Each wheel of a small toy has its own short axle. Positions are distances from the toy's middle plane.

- Inner bearing: plastic, 1.62 mm bore, 3.6 to 5.6 mm.
- Gear: 1.48 mm bore, pressed on; its outer face must stop at 13.5 mm.
- Outer bearing: 2.12 mm bore, 13.6 to 15.6 mm.
- Clutch: 1.98 mm bore, pressed on, 15.85 to 18.3 mm; it must stop at 18.3.
- Wheel hub: 2.62 mm bore, turns loose between 18.35 and 20.2 mm and must not come off outward.
- The body's side wall begins at 25 mm.
- Load: 23.5 N across the axle at 19.3 mm, when a child leans on the toy; torque up to 13 N mm.
- 400,000 a year.

Wheel, clutch and gear all go on from the inner end, so the diameter grows outward in steps and each step is a stop: 1.5 mm for the gear, 2 mm from 13.5 mm for bearing and clutch, and 2.5 mm from 18.3 mm for the hub. The presser pushes until the part meets its shoulder, and no gauge is needed. A head 3.8 mm across and 0.6 mm thick keeps the wheel on.

At 400,000 a year such a pin is cold headed from wire, in bolt steel 23MnB4. Turning would cut most of a 3.8 mm bar away.

The load bends the axle with 23.5 × 4.7 = 110 N mm at the middle of the outer bearing. The weakest place is the step to the 1.5 mm seat beside it, where 98 N mm give about 300 MPa, so the axle is hardened. The inner end is bevelled by 0.15 × 0.3 mm to lead the parts on. Overall length is 16.85 mm.

The model, in build123d:

```python
"""Axle. z = 0 is its inner end, 4 mm from the toy's middle plane, and z points outward."""

from build123d import *

AXLE_D, JOURNAL_D, HUB_SEAT_D, AXLE_HEAD = 1.5, 2, 2.5, (3.8, 0.6)  # gear and clutch are each pressed up to a step
AXLE_X = 4
HUB_SEAT_X = 18.3
AXLE_HEAD_X = 20.25
FLOAT = 0.1
ROOM_X = (5.6, 13.6)
GEAR_X = ROOM_X[1] - FLOAT
AXLE_OUTLINE = [(r, x - AXLE_X) for r, x in (
    (0, AXLE_X), (AXLE_D / 2 - 0.15, AXLE_X), (AXLE_D / 2, AXLE_X + 0.3), (AXLE_D / 2, GEAR_X), (JOURNAL_D / 2, GEAR_X), (JOURNAL_D / 2, HUB_SEAT_X),
    (HUB_SEAT_D / 2, HUB_SEAT_X), (HUB_SEAT_D / 2, AXLE_HEAD_X), (AXLE_HEAD[0] / 2, AXLE_HEAD_X), (AXLE_HEAD[0] / 2, AXLE_HEAD_X + AXLE_HEAD[1] - 0.2),
    (AXLE_HEAD[0] / 2 - 0.2, AXLE_HEAD_X + AXLE_HEAD[1]), (0, AXLE_HEAD_X + AXLE_HEAD[1]))]

with BuildPart() as axle:
    with BuildSketch(Plane.XZ):
        Polygon(*AXLE_OUTLINE, align=None)
    revolve(axis=Axis.Z)

result = axle.part
```
